A battery is strapped on the flat top deck of a quadcopter and must not slide in a pull-out, when it presses down with 30 N. We want a grippy layer between the two, fixed to the deck for good.

From the craft's centre, positive to the rear: the deck is 32 mm wide between y = 6 and 31 mm, swells to 38 mm at 36, is back to 31 mm at 41, and from there narrows evenly to 24 mm at 79. It has pairs of windows at y = 8 to 26, 30 to 47 and 46 to 72 mm, all between 2 and 12 mm off the middle. Battery leads come up through the rear pair, so that one must stay open. Flush screw heads, 6.7 mm across, sit at (±11, 29.5) mm and must stay reachable. A smaller pad at the nose will copy the thickness you choose. Dust, damp and sun. 300 a year.

EPDM rubber grips a battery's wrap and stands sun and damp. A sheet 2 mm thick gives a little under the strap without letting the battery rock.

The pad is cut from flat sheet along a programmed outline, so 300 a year need no die, and it is stuck down. It stops a little under 1 mm inside the deck's edge, where a sliding battery or strap could otherwise catch and peel it. Its outline follows the windows, so no loose rubber hangs over an opening and the leads pass freely. Round the two screw heads it stays about 0.8 mm clear, so the deck comes off without disturbing the pad. The strips beside the front windows are about 4 mm wide and join ahead of them, which keeps the pad in one piece to handle and place.

The model, in build123d:

```python
"""Battery pad."""

from build123d import *

PAD_T = 2  # both pads: the pack lies level on them
PAD_HALF = [(0, 12.2, 1), (15.3, 3.6, 1), (15.3, 26, 0.6), (11.6, 25.4, 0.6), (11.4, 8, 1.5), (2.3, 14.3, 1.5), (2.3, 23.2, 1.5), (7, 28.2, 0.6), (2.3, 30.2, 1), (2.3, 41, 1.5),
            (9.8, 46.6, 1.5), (12, 35, 2), (15.5, 32.4, 0.6), (18.3, 35.8, 0.6), (14.7, 40.5, 6), (11.2, 78.5, 0.6), (8.4, 78.5, 0.6), (8.2, 68, 6), (9.6, 50, 1.5), (2.2, 45.6, 1.5), (2.2, 66, 3), (0, 73, 0.6)]


def outline(corners, plane=Plane.XY):
    """The face inside corners (x, y, radius)."""
    with BuildSketch(plane) as sketch:
        with BuildLine():
            FilletPolyline(*[c[:2] for c in corners], radius=[c[2] for c in corners], close=True)
        make_face()
    return sketch.sketch


def flipped(corners):
    return [(-x, y, r) for x, y, r in reversed(corners) if x]


def whole(half):
    """A half outline and its mirror image across the y axis."""
    return half + flipped(half)


with BuildPart() as pad:
    extrude(outline(whole(PAD_HALF)), PAD_T, dir=(0, 0, 1))

result = pad.part
```
